- Joins a steel gooseneck to the plastic cap of a handheld instrument and passes four 0.9 mm wires through.
- Datum: the cap's outer face, on the axis; plus is toward the gooseneck.
- Cap: a bore 9.92 mm across from 0 to −8. Behind it, a washer 1.6 mm thick and an M8 × 1 nut 4 mm high.
- Gooseneck: 7.5 mm outside, 4 mm bore, its last 13 mm bare steel. Its sheath begins at +32.
- A decorative collar, bore 13.92 mm, needs a seat between 0.4 and 2.8 mm; above that it leaves room for 10.1 mm. Its top is at +16.
- A heat-shrink sleeve, 16.5 mm long, covers the crimped barrel from the collar's top to +32.5, just over the end of the sheath.
- A rubber grommet, 4.2 mm across, plugs the wire exit.
- Load: 100 N sideways at +32. Users also twist the gooseneck, and the ferrule must not turn, or the wires shear.
- 50,000 a year.

Bending sets the material: 100 N at 32 mm is 3.2 N m. In a barrel 10 mm across with a 4 mm bore, that is 3,200 / 96 = 33 MPa, easy for brass. The weakest section is the thread relief, 6.6 mm across. The cap's bore takes part of the load before it, but even if the nut held it all, at 41.5 mm, that would be 4,150 / 24.4 = 170 MPa, below the 220 MPa or so at which half-hard bar yields. Whether CW617N is ductile enough to crimp must be tested. The part is turned from bar and nickel plated.

The gooseneck goes into a socket 13 mm deep and 7.7 mm across, which leaves 0.2 mm to slide it in and a 1.15 mm wall to crimp.

A flange, 14 mm across and 2.5 mm thick, bears on the cap and is knurled for the collar. Below it a 10 mm knurled shank is melted into the cap's bore and stops the ferrule turning. The shank is 8 mm long, as deep as the bore, so washer and nut tighten on brass and cannot crush the plastic.

The M8 × 1 thread starts after a 1.5 mm relief and ends at −16, past the nut. Both mouths of the bore are eased by 0.5 mm, to spare gooseneck and wires.

CAD program (FreeCAD, mm):

```python
"""Root ferrule."""

import FreeCAD as App
import Part
from FreeCAD import Vector

TOP = 150
NUT_SEAT = TOP - 8
NECK_CORE = 7.5
NECK_BORE = 4
SOCKET = 13
COLLAR = (18.4, 12, 16)  # base, top, height
FERRULE, SLEEVE = 10, (11, 16.5)
STUD = 8
STUD_PITCH = 1
ROOT_STUD = 16
FLANGE, SHANK = (14, 2.5), TOP - NUT_SEAT  # both knurled; the shank is as long as the cap's boss, so the nut tightens on brass
CRIMP_PLAY = 0.2
ROOT_BARREL = COLLAR[2] + SLEEVE[1] - 0.5
RELIEF_D, RELIEF, EASE = STUD - 1.4 * STUD_PITCH, 1.5 * STUD_PITCH, 0.5


def ferrule_profile(barrel, stud, shank=0):
    """From the stud's tip, with the face that bears at z = 0. The mouths are eased for gooseneck and harness."""
    r, socket = FERRULE / 2, (NECK_CORE + CRIMP_PLAY) / 2
    flange = [(r, 0), (FLANGE[0] / 2, 0), (FLANGE[0] / 2, FLANGE[1]), (r, FLANGE[1])] if shank else []
    return [(RELIEF_D / 2, -stud), (STUD / 2, (STUD - RELIEF_D) / 2 - stud), (STUD / 2, -shank - RELIEF), (RELIEF_D / 2, -shank - RELIEF), (RELIEF_D / 2, -shank),
            (r - 0.2, -shank), (r, 0.2 - shank), *flange, (r, barrel), (socket + EASE, barrel), (socket, barrel - EASE), (socket, barrel - SOCKET),
            (NECK_BORE / 2, barrel - SOCKET), (NECK_BORE / 2, EASE - stud), (NECK_BORE / 2 + EASE, -stud)]


profile = [Vector(x, 0, z) for x, z in ferrule_profile(ROOT_BARREL, ROOT_STUD, SHANK)]
face = Part.Face(Part.makePolygon(profile + profile[:1]))

result = face.revolve(Vector(0, 0, 0), Vector(0, 0, 1), 360)
Part.show(result)
```
